Needed: 4,000 legs a year for a spraying quadcopter that lands on two skids, each with a leg at either end. Work in the leg's own plane from the end of the skid tube, x continuing the skid outward and y up. The leg butts on the skid at the origin, takes a 14.75 mm dowel 30 mm deep, and is clamped there in an 18 mm collar. Its upper end, at x −47, y 409, enters an 18.1 mm socket 32 mm deep whose axis leans back over the skid at 62° to it, with an M4 cross bolt 14 mm from the end, square to the plane; a brace clamps the upper straight on 18 mm and takes the sideways spread. The ground contact should reach at least 75 mm beyond the skid tube's end, and a hard landing puts 251 N there.

Collar, brace and socket all grip 18 mm, and the dowel needs a bore above 14.75, so 18 × 1.5 mm tube fits them all. The leg must reach out past the skid and then come back over it, which one bend does without a joint or a weld.

The tube runs straight for 79 mm, turns through 118° on a 55 mm centreline radius, and rises straight for 372 mm. The radius is three times the diameter, gentle enough for this wall.

With 251 N at x 79 the lever to the socket's mouth is 111 mm: 27.9 N·m over a modulus of 296 mm³ is 94 MPa. 6061-T6 yields at about 240. It would crack if bent in that temper, so the tube is bent in the softer T4 temper and aged to T6 afterwards.

The 4.2 mm cross hole lies inside the socket, away from the highest bending, and is drilled last so that it stays square to the bent plane.

The model, in CadQuery:

```python
"""Leg."""

from math import cos, radians, sin
import cadquery as cq


def sind(angle):
    return sin(radians(angle))


def cosd(angle):
    return cos(radians(angle))


LEG_D = 18
LEG_WALL = 1.5
LEG_BEND = 55
LEG_RAKE = 62
LEG_L = 372
LEG_FOOT = 79


def on_shin(length):
    """A point of the leg's straight part, so far above the bend."""
    return (LEG_FOOT + LEG_BEND * sind(LEG_RAKE) - length * cosd(LEG_RAKE), LEG_BEND * (1 + cosd(LEG_RAKE)) + length * sind(LEG_RAKE), 0)


def leg_path(foot, shin):
    half = (180 - LEG_RAKE) / 2
    middle = (LEG_FOOT + LEG_BEND * sind(half), LEG_BEND * (1 - cosd(half)))
    return (
        cq.Workplane("XY")
        .moveTo(LEG_FOOT - foot, 0)
        .lineTo(LEG_FOOT, 0)
        .threePointArc(middle, on_shin(0)[:2])
        .lineTo(*on_shin(shin)[:2])
    )


def bent_tube(d, bore, foot, shin):
    return (
        cq.Workplane("YZ")
        .workplane(offset=LEG_FOOT - foot)
        .circle(d / 2)
        .circle(bore / 2)
        .sweep(leg_path(foot, shin))
    )


LEG_BOLT = 14
LEG_BOLT_D = 4.2


def make_leg():
    bolt_hole = (
        cq.Workplane("XY", origin=on_shin(LEG_L - LEG_BOLT))
        .circle(LEG_BOLT_D / 2)
        .extrude(LEG_D / 2 + 1, both=True)
    )
    return bent_tube(LEG_D, LEG_D - 2 * LEG_WALL, LEG_FOOT, LEG_L).cut(bolt_hole)


result = make_leg()
```
